A robot's side wall has a window in a 3 mm metal frame, and you close it from inside. Datum: the point where the window's front and lower edges would cross; the first number runs to the rear, the second up. The window reaches to 550 and 662 mm. Its front edge leans from 2 mm at the bottom to 20 at the top.

The lower front corner of the frame, up to 100 and 70 mm, is solid and carries two push buttons at (27, 32) and (70, 32). Their nuts on the inside reach 11 mm from each centre. Posts and rails behind the frame leave you the space from −17 to 612 and from −22 to 683 mm. It is 5 mm deep, because the edge of a sheet-metal cover stands behind it at 554 mm to the rear. Someone leaning on the middle with 50 N should bow it by less than 15 mm. It must be clear, with no fixings in sight. We need 300 a year.

I lap the frame by at least 13 mm, enough for foam tape and small enough to miss the front post by 4 mm. That gives a sheet of 576 × 688 mm, from −13 to 563 and −13 to 675.

The button corner is cut away up to 87 and 57 mm. The same 13 mm lap is kept along the solid corner, and the nearer nut has 6 mm of room, so the buttons can be changed with the pane in place. The inner corner of the cut has a radius of 8 mm, because acrylic cracks from sharp notches. The outer corners have 4 mm.

At 4 mm thick, bending alone would let 50 N bow it 0.0135 × 50 × 550²/18,500 = 11 mm, and 26 at 3 mm. But a sheet that bows by more than its thickness also stretches, which stiffens it. The rule for a round plate, w/t + 0.27 (w/t)³ = 11/4, puts the bow near 6.5 mm, and near 8 for a 3 mm sheet. So 3 mm would pass too; I keep 4 mm, like the robot's other large panes.

The pane's rear edge passes in front of the sheet-metal cover. Extruded sheet of up to 4.2 mm and foam tape of 0.6 mm take 4.8 of the 5 mm there. Tape of 1.1 mm would touch the cover, and so could cast sheet, which may be 0.8 mm over its size. Acrylic is clear and cuts cleanly on the laser, notch included, in one pass.

The model, in CadQuery:

```python
"""Side pane right.

The origin is the middle of the window, on the pane's outer face: 275 mm to the rear of the brief's datum and 331 above it.
x points out of the robot, y to the rear and z up.
"""

import cadquery as cq

PANE = 4
SIDE_WINDOW = (-282, 268, 120, 782)  # y0, y1, z0, z1 in the red frame
SWITCH_CORNER = (100, 70)

y1 = (SIDE_WINDOW[1] - SIDE_WINDOW[0]) / 2 + 13
z1 = (SIDE_WINDOW[3] - SIDE_WINDOW[2]) / 2 + 13
y0, z0 = -y1, -z1
y, z = y0 + SWITCH_CORNER[0], z0 + SWITCH_CORNER[1]

result = (
    cq.Workplane("YZ")
    .polyline([(y0, z), (y, z), (y, z0), (y1, z0), (y1, z1), (y0, z1)])
    .close()
    .extrude(-PANE)
    .edges("|X")
    .edges(cq.selectors.NearestToPointSelector((-PANE / 2, y, z)))
    .fillet(8)
    .edges("|X and (<Y or >Y or <Z)")
    .fillet(4)
)
```
